On top of a radial drill's column sits a cap that turns with the arm, steadies the lift rack's upper end and lets the supply cable out. Measure heights from its underside.

The column's top is 114.95 mm in diameter and ends at 18 mm. Round it runs a groove 6 mm wide, centred at 9 mm, with its floor 53 mm from the axis.

The rack's shoulder stops 0.5 mm below the underside. Its tenon, 19.6 mm wide and 4 mm thick, has its back 57.6 mm from the axis and reaches up to 12 mm.

On the axis, a slip ring's hollow stub enters from below, with 6.5 mm of M16x1.5 thread. A cable gland with 8 mm of the same thread enters from above.

The arm's sleeve stops against the underside. If someone drills with the sleeve unclamped, the rack can push up with as much as 2100 N. Dust and chips fall on the cap. 200 a year; we have an iron foundry.

The cap must turn freely, yet neither lift off nor let the rack sway. It is a simple cup, so I cast it in iron, open side up, and turn the recess.

The recess is 115 mm wide and 18 mm deep, so the cap rests on the column's end and is centred by its rim. Three M8 screws with 5.5 mm dog points run in the column's groove. They don't share the 2100 N evenly: the rack pushes at the rim, only 20° round from one screw, so the cap tips and that dog takes the whole load and a little more. It sees about 2200 N / 23.8 mm² = 92 MPa in shear, which a hardened set screw bears easily.

The roof is 15 mm thick because the slip ring's stub and the gland share one threaded hole: 6.5 + 8 = 14.5 mm. The cable thus passes straight through on the axis.

A notch 12.5 mm deep takes the rack's tenon with 0.6 mm of room round it. The column then centres the cap, not the tenon, while the tenon still takes the cap round. With an outside of about 132 mm, 3.5 mm of rim is left behind the notch's middle. The three screws sit clear of it.

The model, in CadQuery:

```python
"""Column cap. Turns on the column's top and holds the rack's upper end."""

import cadquery as cq

CAST_R = 4
STOCK = 3.5
GLAND_THREAD = 16
COLUMN_D = 115
COLUMN_BORE = 95
CAP_D = 132
CAP_H = 33
CAP_RECESS = 18
CAP_SCREW_Z, CAP_SCREW_ANGLES = CAP_RECESS / 2, (70, 190, 310)
CAP_NOTCH_PLAY, CAP_NOTCH_R = 0.6, 1.5  # round the rack's top tenon
LIFT_RACK_Y = 57.6
TENON_W = 20
TENON_PLAY = 0.4
TOP_TENON_T = 4
TENON_L = 12.5


def turned(profile):
    """Revolves (radius, z) about z."""
    return cq.Workplane("XZ").polyline(profile).close().revolve(360, (0, 0, 0), (0, 1, 0))


def column_cap_pattern():
    r = CAP_D / 2
    # the draft runs from the stock below the rim up to the top
    rim_r = r - 0.4 + 0.8 * STOCK / (CAP_H + STOCK)
    pattern = turned([(0, 0), (rim_r, 0), (r + 0.4, CAP_H), (0, CAP_H)])
    return pattern.faces(">Z").edges().fillet(CAST_R)


def cap_notch():
    half = (TENON_W - TENON_PLAY) / 2 + CAP_NOTCH_PLAY
    y0, y1 = COLUMN_BORE / 2, LIFT_RACK_Y + TOP_TENON_T + CAP_NOTCH_PLAY
    return (
        cq.Workplane("XY")
        .center(0, (y0 + y1) / 2)
        .rect(2 * half, y1 - y0)
        .extrude(TENON_L)
        .edges("|Z")
        .fillet(CAP_NOTCH_R)
    )


recess = turned([(0, 0), (COLUMN_D / 2 + 0.5, 0), (COLUMN_D / 2, 0.5), (COLUMN_D / 2, CAP_RECESS), (0, CAP_RECESS)])
gland_hole = cq.Workplane("XY").circle(GLAND_THREAD / 2).extrude(CAP_H)
screw_hole = cq.Workplane("YZ", origin=(0, 0, CAP_SCREW_Z)).circle(8 / 2).extrude(CAP_D)

cap = column_cap_pattern().cut(recess).cut(gland_hole).cut(cap_notch())
for a in CAP_SCREW_ANGLES:
    cap = cap.cut(screw_hole.rotate((0, 0, 0), (0, 0, 1), a))

result = cap
```
